We're building a drone motor with the propeller below it, and I'd like you to do the shaft. Zero is the lower face of the lower bearing, up is positive. Two 10 x 22 x 6 ball bearings sit at 0 to 6 and 11 to 17, with a spacer between their inner rings. The inner rings must be clamped as one stack. Above 17 there are 5 mm of room.

Below, the rotor bell has a 13.00 mm bore from -2.5 to -7.5. The propeller hub is screwed to the bell's underside at -7.5 and has a recess there, 20.06 mm across and 2.2 deep, for the shaft's end. Torque passes straight from bell to hub. The shaft carries up to 78 N of lift, and the rotor's weight at rest, at up to 4,500 rpm in spray. 200 a year.

The shaft locates the rotor and passes lift to the bearings, but no drive torque. Running true matters more than strength, so both seats are turned in one chucking. 303 stainless machines well and stands the spray.

The upper part is 10 mm for the bearings and stops at 16.8, 0.2 mm short of the upper inner ring. A screw and washer on top therefore clamp the rings and not the shaft. The M6 thread for it is 12 mm deep and leaves 2 mm of wall.

At zero the shaft steps to 13.04 mm. The step carries the lower inner ring, and the extra 0.04 makes a press fit in the bell. A flange 20 mm across and 2 thick ends it. At rest the bell's weight sits on it. In flight the press fit carries the lift; should it slip, the hub's recess catches the flange after 0.2 mm.

The part in CadQuery (millimetres):

```python
"""Motor shaft. z = 0 lies 22 mm above the brief's zero, which is HUB_END here."""

from math import radians, tan
import cadquery as cq

LEAD_IN = 0.5
HUB_END = -22
BEARING = (10, 22, 6)
BOSS_Z = -29.5
SHOULDER_D, FLANGE_D, FLANGE_T, SHAFT_TOP, SHAFT_TAP, SHAFT_DRILL = 13, 20, 2, -5.2, 12, 15


def drill_point(d):
    return d / 2 / tan(radians(59))


def about_z(profile):
    """The section to revolve about z, from (diameter, z)."""
    return cq.Workplane("XZ").polyline([(d / 2, z) for d, z in profile]).close()


BELL_SEAT_D = SHOULDER_D + 0.04
SHAFT_END = BOSS_Z - FLANGE_T
SHAFT_SEATS = [
    (BEARING[0] - 1, SHAFT_TOP),
    (BEARING[0], SHAFT_TOP - LEAD_IN),
    (BEARING[0], HUB_END),
    (BELL_SEAT_D - 0.6, HUB_END),
    (BELL_SEAT_D, HUB_END - LEAD_IN),
    (BELL_SEAT_D, BOSS_Z),
    (FLANGE_D, BOSS_Z),
]
SHAFT_EDGE = [(FLANGE_D - 0.8, SHAFT_END), (FLANGE_D, SHAFT_END + 0.4)]
SHAFT_HOLE = [
    (6, SHAFT_TOP),
    (6, SHAFT_TOP - SHAFT_TAP),
    (5, SHAFT_TOP - SHAFT_TAP),
    (5, SHAFT_TOP - SHAFT_DRILL),
    (0, SHAFT_TOP - SHAFT_DRILL - drill_point(5)),
]
profile = [*SHAFT_SEATS, *SHAFT_EDGE[::-1], (0, SHAFT_END), *SHAFT_HOLE[::-1]]

result = about_z(profile).revolve(360, (0, 0, 0), (0, 1, 0))
```
